One part is to be the shock and twist spring of a prosthetic shin and also close the oil cylinder below it. Heights are from a shoulder inside the body's tube.

- Below the shoulder: 28 mm cylinder. The part's lower face stops the piston at −6.35 mm and holds 120 bar.
- Above it: 30.2 mm bore to +49 mm, with two opposed 6 mm radial holes at +4 mm, across the foot, for dowels 8 mm long, sunk 0.3 mm below the tube's 35 mm outside.
- An 11.96 mm piston rod passes through, reaching +11 mm.
- The connector's underside rests at +59.9 mm. It has a 13.8 mm nose, 1.5 mm long, and a slot across the foot, 8 mm wide and 2.9 mm deep, its first 0.6 mm widened to 9.2 mm.
- The connector sinks 10 mm and turns 15° each way. 1,230 N should sink it 4 to 8 mm, and full travel must take at least 1,800 N.
- No rattle when unloaded.
- Two million steps; 1,500 a year. We can't machine titanium alloy.

A wound spring would need separate ends to carry twist, so bulkhead, spring and drive are cut from one bar. It is turned, then a 2 mm helical slot is milled through the wall.

The slot leaves six free turns, 6.2 mm wide and 5.2 mm high, at 11.6 mm mean radius. By hand that gives about 190 N/mm, so 1,230 N sinks it some 6 mm. Full travel brings a nominal 670 MPa of shear, and more at the bore, so the stainless 420 is hardened to spring temper, shot-peened and preset. A 4 mm hole ends the slot at each end, against cracks. The bore widens to 17 mm only in the free turns and leaves their roots stout.

Below, a collar sits on the shoulder and takes both dowels, and grooves hold seals against cylinder and rod. On top, two dogs 7.98 mm wide fit the slot. The part is 0.5 mm longer than its room, which preloads it against rattle.

CAD program (FreeCAD, mm):

```python
"""Coil. One billet: upper bulkhead of the cylinder, pinned collar, six free turns of rectangular section, and two dogs on top.

The origin is on the shin axis, 40.5 mm below the shoulder from which the brief gives heights; z points up, and y across the foot.
"""

import FreeCAD as App
import Part
from FreeCAD import Vector
from math import cos, pi, radians, sin, tan

LEVER = 20  # from the shin axis forward to the pin on which the ankle turns
ARM = LEVER + 0.05  # from that pin back to the one that works the piston
DORSI, PLANTAR = 3, 6  # degrees that the foot tips up and down, which give the piston's stroke
LEAD_IN = 0.4  # chamfer at the mouth of each fit
TUBE_D = 35
TUBE_BORE = 30.2
SEAT_SHOULDER = 40.5
CYLINDER_D = 28
FLOOR_Z = 23
ROD_D = 12
PISTON_T = 8
BULKHEAD_Z = FLOOR_Z + PISTON_T + ARM * (sin(radians(DORSI)) + sin(radians(PLANTAR)))
ROD_GROOVE_D = 15.3
GROOVE_W = 2.7
SMALL_GROOVE_W = 2
COIL_D, COIL_BORE, COIL_MOUTH, COIL_TOP, COIL_PITCH, COIL_TURNS, COIL_SLOT = 29.4, 14, 15.5, 100.9, 7.2, 7, 2
BELLY_D, BELLY_START, BELLY_RAMP = 17, 2, 6.5  # the bore is wider in the free turns, so that they flex, and their roots stay stout
SLOT_START, SLOT_ANGLE, SLOT_END_D, SLOT_END_SHIFT = 46.6, -45, 4, 0.9  # each end hole lies over toward its solid ring, and leaves the turn's root whole
SLOT_TOP = SLOT_START + COIL_TURNS * COIL_PITCH
SLOT_ENDS = [Vector(0, 0, z) for z in (SLOT_START - SLOT_END_SHIFT, SLOT_TOP + SLOT_END_SHIFT)]
BULKHEAD_SEAL_Z, BULKHEAD_GROOVE_D, BULKHEAD_TOP, COLLAR_TOP, PILOT_PLAY, COLLAR_PLAY = 37.2, 25.6, 41, 48.5, 0.04, 0.1
BULKHEAD_BORE = ROD_D + 0.2  # wide of the piston rod, so that only the seal touches it; the piston is guided below this part
LOCK_Z = 44.5
LOCK_D = 6
LOCK_L = 8
LOCK_SINK = 0.3
LOCK_FLOOR = TUBE_D / 2 - LOCK_SINK - LOCK_L + 0.3  # each dowel is shut in between the floor of its hole and a slide ring round the tube
KEY_W, KEY_H, KEY_D, KEY_PLAY, KEY_CHAMFER, KEY_ROOT_R = 8, 2.3, 24, 0.02, 0.3, 0.5  # two ground dogs in a ground slot of the connector, with 0.1 degree of lash
KEY_TOP = COIL_TOP + KEY_H
PILOT_D, COLLAR_D = CYLINDER_D - PILOT_PLAY, TUBE_BORE - COLLAR_PLAY
COIL_FOOT = [(PILOT_D - 0.6, BULKHEAD_Z), (PILOT_D, BULKHEAD_Z + 0.8), (PILOT_D, SEAT_SHOULDER), (COLLAR_D - 0.6, SEAT_SHOULDER), (COLLAR_D, SEAT_SHOULDER + 0.3), (COLLAR_D, COLLAR_TOP - 0.8)]
COIL_BARREL = [(KEY_D, KEY_TOP), (KEY_D, COIL_TOP + 2 * KEY_ROOT_R), (KEY_D + 4 * KEY_ROOT_R, COIL_TOP), (COIL_D - 1, COIL_TOP), (COIL_D, COIL_TOP - 0.5), (COIL_D, COLLAR_TOP)]
COIL_BELLY = [(COIL_BORE, SLOT_TOP - BELLY_START), (BELLY_D, SLOT_TOP - BELLY_START - BELLY_RAMP), (BELLY_D, SLOT_START + BELLY_START + BELLY_RAMP), (COIL_BORE, SLOT_START + BELLY_START)]
ORIGIN, Z_AXIS = Vector(0, 0, 0), Vector(0, 0, 1)


def cone(d):
    """Length of a 118 degree drill point."""
    return d / 2 / tan(radians(59))


def solid(shell):
    """The solid within a closed shell, with its faces turned outward."""
    if shell.Volume < 0:
        shell.reverse()
    return Part.makeSolid(shell)


def turned(*outline):
    """A half section through points (diameter, z), to be revolved about the z axis."""
    points = [Vector(d / 2, 0, z) for d, z in outline]
    return Part.Face(Part.makePolygon(points + points[:1]))


def revolved(section):
    """A half section revolved about the z axis."""
    return solid(section.revolve(ORIGIN, Z_AXIS, 360).Shells[0])


def drilled(d, depth):
    """A drilled hole with its point, from z = 0 down."""
    return revolved(turned((0, 0), (d, 0), (d, -depth), (0, -depth - cone(d))))


def groove(inner, outer, z, width):
    return turned((inner, z - width / 2), (outer, z - width / 2), (outer, z + width / 2), (inner, z + width / 2))


def beside_key():
    """What is cut away on both sides of the coil's dogs, which leaves them a lead-in and a round root."""
    half = (KEY_W - KEY_PLAY) / 2
    y = -COIL_D
    points = [Vector(x, y, z) for x, z in (
        (half + KEY_ROOT_R, COIL_TOP), (COIL_D, COIL_TOP), (COIL_D, KEY_TOP),
        (half - KEY_CHAMFER, KEY_TOP), (half, KEY_TOP - KEY_CHAMFER), (half, COIL_TOP + KEY_ROOT_R))]
    inset = KEY_ROOT_R * (1 - cos(radians(45)))
    root = Part.Arc(points[-1], Vector(half + inset, y, COIL_TOP + inset), points[0]).toShape()
    section = Part.Face(Part.Wire(Part.makePolygon(points).Edges + [root]))
    side = solid(section.extrude(Vector(0, 2 * COIL_D, 0)).Shells[0])
    return [side, side.rotated(ORIGIN, Z_AXIS, 180)]


def half_turn(r, z, start):
    """Half a turn of a helix of radius r, from height z and the angle start."""
    steps = 24
    angles = [start + pi * i / steps for i in range(steps + 1)]
    points = [Vector(r * cos(a), r * sin(a), z + COIL_PITCH / 2 * i / steps) for i, a in enumerate(angles)]
    first, last = [Vector(-r * sin(a), r * cos(a), COIL_PITCH / (2 * pi)) for a in (angles[0], angles[-1])]
    curve = Part.BSplineCurve()
    curve.interpolate(Points=points, Parameters=[i / steps for i in range(steps + 1)], InitialTangent=first, FinalTangent=last)
    return curve


def helical_slot():
    """The helical slot, with its faces drawn half a turn at a time."""
    inner, outer = COIL_BORE - 2, COIL_D + 2
    corners = [(inner / 2, -COIL_SLOT / 2), (outer / 2, -COIL_SLOT / 2), (outer / 2, COIL_SLOT / 2), (inner / 2, COIL_SLOT / 2)]
    faces = []
    for k in range(2 * COIL_TURNS):
        curves = [half_turn(r, SLOT_START + k * COIL_PITCH / 2 + z, radians(SLOT_ANGLE + 180 * k)) for r, z in corners]
        for a, b in zip(curves, curves[1:] + curves[:1]):
            faces.append(a.makeRuledSurface(b).toShape())
    for z in (SLOT_START, SLOT_TOP):
        end = groove(inner, outer, 0, COIL_SLOT)
        end.Placement = App.Placement(Vector(0, 0, z), App.Rotation(Z_AXIS, SLOT_ANGLE))
        faces.append(end)
    skin = Part.makeCompound(faces)
    skin.sewShape()
    return solid(skin.Shells[0])


coil = revolved(turned(*COIL_FOOT, *COIL_BARREL[::-1], (COIL_MOUTH, KEY_TOP), (COIL_MOUTH, COIL_TOP), (COIL_BORE, COIL_TOP - cone(COIL_MOUTH - COIL_BORE)), *COIL_BELLY, (COIL_BORE, BULKHEAD_TOP),
                       (BULKHEAD_BORE, BULKHEAD_TOP - cone(COIL_BORE - BULKHEAD_BORE)), (BULKHEAD_BORE, BULKHEAD_Z + LEAD_IN), (BULKHEAD_BORE + 2 * LEAD_IN, BULKHEAD_Z)))
coil = coil.cut(revolved(groove(BULKHEAD_GROOVE_D, CYLINDER_D, BULKHEAD_SEAL_Z, SMALL_GROOVE_W)))
coil = coil.cut(revolved(groove(0, ROD_GROOVE_D, BULKHEAD_SEAL_Z, GROOVE_W)))
for side in beside_key():
    coil = coil.cut(side)
coil = coil.removeSplitter()
for side in (-1, 1):
    hole = drilled(LOCK_D, TUBE_D / 2 - LOCK_FLOOR)
    hole.Placement = App.Placement(Vector(0, side * TUBE_D / 2, LOCK_Z), App.Rotation(Vector(1, 0, 0), -90 * side))
    coil = coil.cut(hole)

# The helical slot, with a round end at top and bottom against cracks
coil = coil.cut(helical_slot())
outward = Vector(cos(radians(SLOT_ANGLE)), sin(radians(SLOT_ANGLE)), 0)
for end in SLOT_ENDS:
    coil = coil.cut(Part.makeCylinder(SLOT_END_D / 2, COIL_D, end, outward))

result = coil
Part.show(result)
```
